The tail of a robotic lawn mower rests on one small swivelling wheel.

- Axle: plain steel pin, 6 mm in diameter, held in the fork, 34 mm above the ground
- Fork: inner faces 29 mm apart; above the wheel its nearest point is 36.8 mm from the axle's centre
- The fork swivels about an upright axis 24 mm ahead of the axle, often with the mower turning on the spot
- Load: 30 N rolling at 0.5 m/s, five times that in a knock
- Must not cut into soft turf
- Wet grass, sand and sun; no greasing
- 20,000 a year

Light load and low speed allow a plain bore in the wheel itself. Polypropylene takes up almost no water, bends rather than cracks in a knock and slides on a steel pin without grease. Even if the pin bears on only a tenth of the hub's length, the pressure is 30 / (6 × 2.8) = 1.8 MPa.

The wheel is 68 mm in diameter, as the axle's height demands, and 24 mm wide to spread the load on turf. Its tread is crowned by 2 mm, so the edges scrub less when the fork swivels.

The hub is 28 mm long and leaves about 0.5 mm at each side of the fork. The bore measures 6.2 mm in the middle and opens toward both ends, so two core pins can draw out.

The mould parts in the wheel's middle plane. A 2.8 mm web lies there, with six ribs on each face to stiffen the rim without thick sections.

Inside the rim the radius grows from 30 mm at the web to 30.2 mm at the mouth; that gives 1° of draft and leaves the rim 1.8 mm thick at its edges. Edges of 2.3 mm, with the radius shrinking from 30.4 mm at the web to 29.7 mm at the mouth, would lock the wheel onto its mould: that is an undercut of 0.7 mm on each face, and the ribs keep the rim from stretching over it.

The model, in build123d:

```python
"""Caster wheel, laid flat: the axle runs along z, and z = 0 is the wheel's middle plane."""

import math
from build123d import *

RIB = 1.8
DRAFT = 1
CORE_DRAFT = 0.5
CASTER_R = 34
CASTER_W = 24
CASTER_HUB = 28
CASTER_AXLE = 6


def polar(r, degrees, x=0):
    return x + r * math.cos(math.radians(degrees)), r * math.sin(math.radians(degrees))


def oblong(length, width, r, x=0, y=0):
    with BuildSketch() as outline:
        with Locations((x, y)):
            RectangleRounded(length, width, r) if r else Rectangle(length, width)
    return outline.sketch


def drafted(outline, z0, z1, draft=DRAFT):
    """The outline at z0, drawn to z1 and narrowing on the way."""
    solids = [Solid.extrude_taper(f if f.normal_at().Z > 0 else -f, (0, 0, abs(z1 - z0)), draft) for f in outline.faces()]
    return [Pos(0, 0, z0) * (s if z1 > z0 else s.mirror(Plane.XY)) for s in solids]


def rib(a, b, z0, z1, t=RIB):
    """A rib from a to b in plan, rooted at z0."""
    line = Vector(b) - Vector(a)
    return Location((Vector(a) + Vector(b)) / 2, (0, 0, math.degrees(math.atan2(line.Y, line.X)))) * drafted(oblong(line.length, t, 0), z0, z1, CORE_DRAFT)[0]


half, rim = CASTER_W / 2, CASTER_R - 4.6
with BuildPart() as wheel:
    with BuildSketch(Plane.XZ):
        with BuildLine():
            # Inside, the rim opens toward its mouth, so that the mould can draw
            upper = [(CASTER_R - 2, half), (rim + 0.8, half), (rim + 0.6, 1.4), (6.2, 1.4), (5.9, CASTER_HUB / 2), (CASTER_AXLE / 2 + 0.23, CASTER_HUB / 2)]
            Polyline(*upper, (CASTER_AXLE / 2 + 0.1, 0), *[(r, -z) for r, z in upper[::-1]])
            ThreePointArc((CASTER_R - 2, -half), (CASTER_R, 0), (CASTER_R - 2, half))
        make_face()
    revolve(axis=Axis.Z)
    add([rib(polar(5, a), polar(rim + 2, a), side * 1.4, side * (half - 3)) for a in range(0, 360, 60) for side in (-1, 1)])

result = wheel.part
```
